Two polypropylene housing halves with a filter disc between them must be joined for good, and the disc's edge sealed. This part does both. z = 0 is the disc's underside.

- Outlet half: rim 29.4 mm across, z = −1.5 to 2. Its underside is at z = −2.5 inside a diameter of 26.6 mm.
- Inlet half: rim 27.6 mm across, with a flat top at z = 2.3 that runs in to 20.8 mm, where a dome begins.
- Disc: 25 mm across, polypropylene backed, pinched inside 23.6 mm. Its edge stands in a gallery from z = −0.5 to 0.7. Twelve 1.6 mm windows lead there through the outlet half's rim.
- Load: 227 N parting the halves, from 5.2 bar inside 23.6 mm; 680 N at proof.
- Users grip it to apply 120 N·mm.
- At most 36 mm across.
- 121 °C autoclave, alcohols.
- 2,000,000 a year, one per filter.

A snapped or glued ring couldn't reach the disc's edge, so this one is injected round the clamped stack. It is polypropylene, like the halves and the disc's backing, so that it can fuse to all three.

The section is a C with a bead inside. Melt passes the windows and buries 0.7 mm of the disc's edge on both faces. What sets in the windows keys the ring against turning on the outlet half.

The upper lip is 1.5 mm thick and covers 2.2 mm of the inlet rim. Its 23.2 mm opening leaves 1.2 mm of flat for the mould to shut on. The lower lip is 1 mm thick and flush with the outlet half. At 680 N it carries 7.4 N/mm at a lever of 0.68 mm, or 30 MPa in bending; at 0.8 mm thick it would see 47 MPa and yield. The margin is thin: polypropylene homopolymer yields at about 33 MPa, and a random copolymer, at about 28 MPa, is too weak by this sum.

Outside, the mould parts at a step, from 32 to 32.4 mm across.

CAD program (FreeCAD, mm):

```python
"""Ring."""

from math import radians, sin, tan

import FreeCAD as App
import Part
from FreeCAD import Vector

DRAFT, STEP_DRAFT = 1.5, 10  # degrees, on walls and on low steps
ROOT_FILLET = 0.2  # inside corners
MEMBRANE_D, MEMBRANE_T = 25, 0.16  # a porous PTFE film on a PP backing (toward the outlet), drawn as one solid disc
OPEN_D = 22.6  # 4.0 cm2 of working face
PINCH_D, PINCH_Z = 23.6, 0.12  # a land on each half: they squeeze the membrane by a quarter and dam the ring's melt
SOFT_EDGE = 0.1  # on all that the membrane bears on
GALLERY_Z = -0.5
SEAT_D = 25.2  # the gallery's outer wall, 0.2 over the 25 mm filter disc
STOP_Z = 0.7  # the inlet half's rim closes on a shelf of the outlet half, the stop for the pinch
INLET_RIM_D, RIM_PLAY = 27.6, 0.1
RIM_D, RIM_TOP, LEAD_IN = 29.4, 2, 20  # a wall round the shelf, flared by this angle, centres the inlet half however it is turned
WINDOWS, WINDOW_W = 12, 1.6  # through wall and shelf: they feed the gallery and key the ring
INLET_FACE = 2.3
OUTLET_FACE = -2.5
REBATE_D, REBATE_Z = 26.6, -1.5  # takes the ring's lower lip
DRAIN_Z = -0.7
RING_D, BAND_D, OPENING_D = 32, 32.4, 23.2
STEP_Z = -0.9
INLET_LIP, LIP_FLARE = 1.5, 0.4
RING_EDGE, LIP_EDGE, BAND_EDGE = 0.6, 0.5, 0.8
RING_TOP, RING_BOTTOM = INLET_FACE + INLET_LIP, OUTLET_FACE  # its lower lip is flush with the outlet half

AXIS = Vector(0, 0, 1)


def flank(point, z, angle):
    """Where a wall from this (radius, z) point reaches z, if it leans outward by this angle."""
    return point[0] + abs(z - point[1]) * tan(radians(angle)), z


def revolve_section(points, fillets):
    """A full turn of the section through these (radius, z) points; fillets gives the radius at each rounded one."""
    vectors = [Vector(r, 0, z) for r, z in points]
    corners = []  # start, middle and end of each corner's arc
    for i, point in enumerate(points):
        corner = vectors[i]
        if point not in fillets:
            corners.append((corner, None, corner))
            continue
        radius = fillets[point]
        before = (vectors[i - 1] - corner).normalize()
        after = (vectors[(i + 1) % len(vectors)] - corner).normalize()
        half_angle = before.getAngle(after) / 2
        setback = radius / tan(half_angle)
        inward = (before + after).normalize()
        middle = corner + inward * (radius / sin(half_angle) - radius)
        corners.append((corner + before * setback, middle, corner + after * setback))
    edges = []
    for i, (start, middle, end) in enumerate(corners):
        edges.append(Part.LineSegment(corners[i - 1][2], start).toShape())
        if middle is not None:
            edges.append(Part.Arc(start, middle, end).toShape())
    return Part.Face(Part.Wire(edges)).revolve(Vector(0, 0, 0), AXIS, 360)


def make_inlet_half():
    """The inlet half from its pinch land outward, where it meets the ring."""
    land, rim = ((OPEN_D / 2, PINCH_Z), (PINCH_D / 2, PINCH_Z)), (INLET_RIM_D / 2, STOP_Z)
    land_root = flank(land[1], STOP_Z, STEP_DRAFT)
    # Pinch land and rim
    return revolve_section(
        [*land, land_root, rim, flank(rim, INLET_FACE, DRAFT), (OPEN_D / 2, INLET_FACE)],
        {land_root: ROOT_FILLET, land[1]: SOFT_EDGE},
    )


def make_outlet_half():
    """The outlet half from its pinch land outward, where it meets the ring."""
    rebate = (REBATE_D / 2, OUTLET_FACE)
    rebate_root = flank(rebate, REBATE_Z, DRAFT)
    rim = (RIM_D / 2, DRAIN_Z)  # widest where its mould parts
    shelf = ((INLET_RIM_D + RIM_PLAY) / 2, STOP_Z)
    seat, land = (SEAT_D / 2, 0), ((PINCH_D / 2, 0), (OPEN_D / 2, 0))
    gallery = flank(seat, GALLERY_Z, -STEP_DRAFT), flank(land[0], GALLERY_Z, STEP_DRAFT)
    # Rebate, centring wall, shelf, gallery and pinch land
    half = revolve_section(
        [(OPEN_D / 2, OUTLET_FACE), rebate, rebate_root,
         flank(rim, REBATE_Z, -DRAFT), rim, flank(rim, RIM_TOP, -DRAFT), flank(shelf, RIM_TOP, LEAD_IN), shelf,
         flank(seat, STOP_Z, STEP_DRAFT), *gallery, *land],
        {rebate_root: ROOT_FILLET, gallery[1]: ROOT_FILLET},
    )
    half = half.rotated(Vector(0, 0, 0), AXIS, 180 / WINDOWS)  # the seam falls in a window
    # Windows into the gallery
    x_min = SEAT_D / 2 - ROOT_FILLET
    x_max = x_min + RIM_D - SEAT_D
    wires = []
    for z in (GALLERY_Z, RIM_TOP):
        grow = (z - GALLERY_Z) * tan(radians(DRAFT))
        x1, x2, y = x_min - grow, x_max + grow, WINDOW_W / 2 + grow
        wires.append(Part.makePolygon([
            Vector(x1, -y, z), Vector(x2, -y, z), Vector(x2, y, z), Vector(x1, y, z), Vector(x1, -y, z),
        ]))
    window = Part.makeLoft(wires, True, True)
    windows = [window.rotated(Vector(0, 0, 0), AXIS, (i + 0.5) * 360 / WINDOWS) for i in range(WINDOWS)]
    return half.cut(windows).removeSplitter()


def make_membrane():
    return Part.makeCylinder(MEMBRANE_D / 2, MEMBRANE_T)


def make_ring_outside():
    """The ring as its mould bounds it; the mould parts at the step."""
    lip = (OPENING_D / 2 + LIP_FLARE, RING_TOP)
    step, band = (RING_D / 2, STEP_Z), (BAND_D / 2, STEP_Z)
    top_edge, bottom_edge = flank(step, RING_TOP, -DRAFT), flank(band, RING_BOTTOM, -DRAFT)
    return revolve_section(
        [(OPENING_D / 2, RING_BOTTOM), bottom_edge, band, step, top_edge, lip, (OPENING_D / 2, INLET_FACE)],
        {top_edge: RING_EDGE, bottom_edge: BAND_EDGE, lip: LIP_EDGE},
    )


ring, stack = make_ring_outside(), [make_outlet_half(), make_membrane(), make_inlet_half()]
for piece in stack:
    ring = ring.cut(piece)

result = ring.removeSplitter()
Part.show(result)
```
